A rack turns this gear, and the gear turns a valve shaft that must also slide 1.5 mm along its own axis. Datum: valve rear face, z = 0, positive outward.

- Rack: module 1.5, 20°, round bar of 16 mm, pitch line 22.5 from the shaft axis, bar centre at z 35. Tooth force up to 1,240 N, swing 74.5°.
- Ball bearings: 30 x 55 at z 4 to 17, 25 x 37 at z 45 to 52.
- Shaft: 18.8 mm to z 28.5, then 14 mm to z 58. Its tail runs in a bush of 16 mm outside, z 46 to 56.
- A spring, 19.5 mm outside, stands between the shaft's step and z 46 and pushes the shaft inward.
- Drive: a 6 mm cross pin, 36 long, at z 23.5 when the valve is closed. Its inward travel must end after 1.5 mm. With the valve closed it lies 150.8° from the direction of the rack, anticlockwise seen from outside, and a gear tooth points straight at the rack.
- An indicator disc, 24 mm bore, goes on the outer end at z 66 with two M5 screws on a 14 mm circle, in line with the cross pin.
- 200 a year.

The pitch line at 22.5 mm and module 1.5 give 30 teeth. The round rack is only about 9 mm wide at the pitch line. One tooth carrying everything there sees roughly 1,240 / (9.2 × 1.5 × 0.36) = 250 MPa, so I take 42CrMo4 and harden it.

The gear is one hollow quill. It is turned, hobbed, hardened and then ground on both bearing seats. The teeth stand above the collar and neck beside them, so the hob can run out. A 20.5 mm bore holds the spring and ends at z 46 in its floor; beyond it a 16 mm bore takes the bush.

The cross pin runs in a slot through the collar. It is 6.06 mm wide for little play in turning, and 8 mm long. Its inner end stops the pin after 1.5 mm, while 0.5 mm stays free behind the pin when the valve is closed. Wire cuts the slot after hardening, so heat treatment can't spoil that fit.

The part in build123d (millimetres):

```python
"""Pinion."""

from math import acos, atan2, cos, degrees, radians, sin, tan
from build123d import *

def polar(r, angle, centre=(0, 0)):
    return (centre[0] + r * cos(radians(angle)), centre[1] + r * sin(radians(angle)))


def ring_of(r, count, start=0):
    return [polar(r, start + i * 360 / count) for i in range(count)]


PIVOT = (-183, -245)
ARM_ANGLE = degrees(atan2(-PIVOT[1], -PIVOT[0]))
FLOAT = 1.5
DRIVE_ANGLE = 24
KEY = 180 + DRIVE_ANGLE - ARM_ANGLE  # direction of the cross pin and the disc screws; the rack is at 0
DISC_SCREWS = 7
MODULE, TEETH, BACKLASH, GEAR_Z = 1.5, 30, 0.1, (28, 42)
PITCH_R = MODULE * TEETH / 2
TAIL_D = 14
QUILL_FLOOR = 58.5
QUILL_END = 66
CROSS_PIN = 23.5
FRONT_BEARING, REAR_BEARING = (30, 55, 4, 17), (25, 37, 45, 52)  # bore, outside, from, to
REAR_BUSH = (TAIL_D, 16, 46, 56)
LIFT_POCKET = 20.5
DISC_TAP = (5, 6.5)
COARSE = {2: 0.4, 3: 0.5, 4: 0.7, 5: 0.8, 6: 1, 8: 1.25, 10: 1.5, 12: 1.75}
Z = Vector(0, 0, 1)
STANDING, CUT = (Align.CENTER, Align.CENTER, Align.MIN), Mode.SUBTRACT


def level(z, points):
    return [(*p, z) for p in points]


def facing(point, way):
    return Plane(point, z_dir=way).location


def drill(points, way, *steps, sink=0):
    """Holes in the part being built; each step is a diameter and its depth, sink a countersink."""
    with Locations(*[facing(p, way) for p in points]):
        for d, depth in steps:
            Cylinder(d / 2, depth, align=STANDING, mode=CUT)
        if sink:
            Cone(sink / 2, 0.5, sink / 2 - 0.5, align=STANDING, mode=CUT)


def tap_drill(m, depth, pitch=None):
    pitch = pitch or COARSE[m]
    return round(m - pitch, 1), depth + min(3 * pitch, 3.5)


def tap(points, way, m, depth, pitch=None, sink=0):
    drill(points, way, (m, depth), tap_drill(m, depth, pitch), sink=sink)


def turned(profile, grooves=()):
    """A profile of (r, z) revolved about z; each groove is two radii, its middle and its width."""
    with BuildPart() as part:
        with BuildSketch(Plane.XZ):
            Polygon(*profile, align=None)
            for r0, r1, z, width in grooves:
                with Locations(((r0 + r1) / 2, z)):
                    Rectangle(abs(r1 - r0), width, mode=CUT)
        revolve(axis=Axis.Z)
    return part.part


def solid(profile):
    return [(0, profile[0][1]), *profile, (0, profile[-1][1])]


QUILL_NOSE = FRONT_BEARING[2]
COLLAR_R = 18
PINION_PROFILE = [(14.6, QUILL_NOSE), (15.005, QUILL_NOSE + 0.7), (15.005, FRONT_BEARING[3]), (COLLAR_R, FRONT_BEARING[3]),
                  (COLLAR_R, GEAR_Z[0]), (PITCH_R + MODULE, GEAR_Z[0]), (PITCH_R + MODULE, GEAR_Z[1]), (14, GEAR_Z[1]),
                  (14, REAR_BEARING[2]), (12.505, REAR_BEARING[2]), (12.505, REAR_BEARING[3]), (12, REAR_BEARING[3] + 1.5),
                  (12, QUILL_END - 0.5), (11.5, QUILL_END)]


def drive_slot():
    with BuildSketch(Plane.YZ) as sketch:
        with Locations((0, CROSS_PIN - (FLOAT - 0.5) / 2)):
            SlotOverall(6.5 + FLOAT, 6.06, rotation=90)
    return sketch.sketch


def tooth_gap():
    base = PITCH_R * cos(radians(20))
    roll = lambda r: degrees(tan(acos(base / r)) - acos(base / r))
    half = lambda r: 90 / TEETH + degrees(BACKLASH / 2 / PITCH_R) + roll(r) - roll(PITCH_R)
    flank = [polar(r, half(r)) for r in (base + 0.1, base + 0.6, PITCH_R, PITCH_R + 0.8, PITCH_R + MODULE + 0.2)]
    root = polar(PITCH_R - 1.25 * MODULE, half(base) - 0.4)
    with BuildSketch() as sketch:
        with BuildLine():
            Polyline((root[0], 0), root, flank[0])
            Spline(*flank)
            Line(flank[-1], (flank[-1][0], 0))
            mirror(about=Plane.XZ)
        make_face()
    return sketch.sketch


with BuildPart() as pinion:
    add(turned(solid(PINION_PROFILE)))
    with BuildSketch(Plane.XY.offset(GEAR_Z[0])):
        with PolarLocations(0, TEETH, 180 / TEETH):
            add(tooth_gap())
    extrude(amount=GEAR_Z[1] - GEAR_Z[0], mode=CUT)
    drill([(0, 0, QUILL_NOSE)], Z, (LIFT_POCKET, REAR_BUSH[2] - QUILL_NOSE), (REAR_BUSH[1], QUILL_FLOOR - QUILL_NOSE))
    extrude(Rot(Z=KEY) * drive_slot(), COLLAR_R + 1, both=True, mode=CUT)
    tap(level(QUILL_END, ring_of(DISC_SCREWS, 2, KEY)), -Z, *DISC_TAP)

result = pinion.part
```
